Each corner of a 260 g camera quadcopter stands on one of these, below the motor. It also serves as the corner's night light.

- The pod above has a round seat 24.2 mm across, 46.4 mm above the floor, with holes for 1.4 mm screws on a 10.5 mm radius at 0°, 125° and −90°. The screw heads are 2.7 mm across.
- A round lamp board, 17 mm across, lies on top of the part with its LEDs facing down. The light should show from all sides and at the foot.
- A bad landing puts 25 N on the foot, from below or from the side.
- The same part must fit all four corners, and must come off for replacement.
- Use is outdoors and dry, 0 to 40 °C.
- 200,000 are needed a year.

Light and knocks together point to polycarbonate: it can be milky and it is tough. I mould it as a hollow cone, which draws straight off a tapered core and glows all round.

The cone grows from about 9 mm at the foot to 18 mm under the flange, with a wall of about 1.1 mm. A side load of 25 N, 45 mm below the flange, gives 1,130 N mm at the root. The section modulus there is 224 mm³, so the stress is 5 MPa.

The flange is 24 mm across and 1.2 mm thick. The cone's 18 mm root leaves 0.15 mm beside the screw heads. Its mouth is 15.9 mm wide, so the 17 mm lamp board rests on the rim.

Five 1 mm holes in the tip let light out at the foot. The gate sits between them, so the cone fills evenly and the flange's rim stays clean.

The model, in build123d:

```python
"""Leg."""

import math
from build123d import *

WALL = 1.2
BIG_SCREW, SMALL_SCREW = 1.7, 1.4  # tapping screws
CLEAR = {BIG_SCREW: 1.9, SMALL_SCREW: 1.6}
LEG_TOP, LEG_FLANGE_R, LEG_ROOT_R, LEG_TIP_R = 46.4, 12, 9, 4.8
LEG_SCREW_R, LEG_SCREW_ANGLES = 10.5, (0, 125, -90)


def polar(radius, degrees, centre=(0, 0)):
    return centre[0] + radius * math.cos(math.radians(degrees)), centre[1] + radius * math.sin(math.radians(degrees))


def outline(corners, z=0, inset=0):
    """A closed wire through corners (x, y, radius) that run anticlockwise, moved in by inset."""
    points, runs = [Vector(c[0], c[1], z) for c in corners], []
    for k, corner in enumerate(corners):
        a, b = (points[k] - points[k - 1]).normalized(), (points[(k + 1) % len(points)] - points[k]).normalized()
        left_a, left_b = Vector(-a.Y, a.X), Vector(-b.Y, b.X)
        tip = points[k] + (left_a + left_b) * (inset / (1 + a.dot(b)))
        turn = math.atan2(a.cross(b).Z, a.dot(b))
        radius = max(corner[2] - math.copysign(1, turn) * inset, 0.2) if len(corner) > 2 and corner[2] else 0
        reach = radius * math.tan(abs(turn) / 2)
        runs.append((tip - a * reach, tip + (b - a).normalized() * (radius / math.cos(turn / 2) - radius), tip + b * reach))
    edges = []
    for k, (start, middle, end) in enumerate(runs):
        if (end - start).length > 1e-6:
            edges.append(Edge.make_three_point_arc(start, middle, end))
        edges.append(Edge.make_line(end, runs[(k + 1) % len(runs)][0]))
    return Wire(edges)


def turned(profile, x=0, y=0):
    """A solid of revolution about z from corners (radius, z, corner radius)."""
    return Pos(x, y) * Solid.revolve(Face(Plane.XZ * outline(profile)), 360, Axis.Z)


under = LEG_TOP - WALL
with BuildPart() as leg:
    add(turned([(0, 0), (LEG_TIP_R - 0.2, 0, 3.4), (LEG_ROOT_R - 0.5, 36, 80), (LEG_ROOT_R, under), (LEG_FLANGE_R, under), (LEG_FLANGE_R, LEG_TOP), (LEG_ROOT_R - 1.05, LEG_TOP),
                (LEG_ROOT_R - 1.65, 36, 79), (LEG_TIP_R - 1.25, 1.15, 2.3), (0, 1.15)]))
    with BuildSketch(Plane.XY.offset(-1)):
        with PolarLocations(1.9, 5):
            Circle(0.5)
    extrude(amount=3, mode=Mode.SUBTRACT)
    with Locations(*[(*polar(LEG_SCREW_R, angle), LEG_TOP) for angle in LEG_SCREW_ANGLES]):
        Hole(CLEAR[SMALL_SCREW] / 2, 1.3)

result = leg.part
```
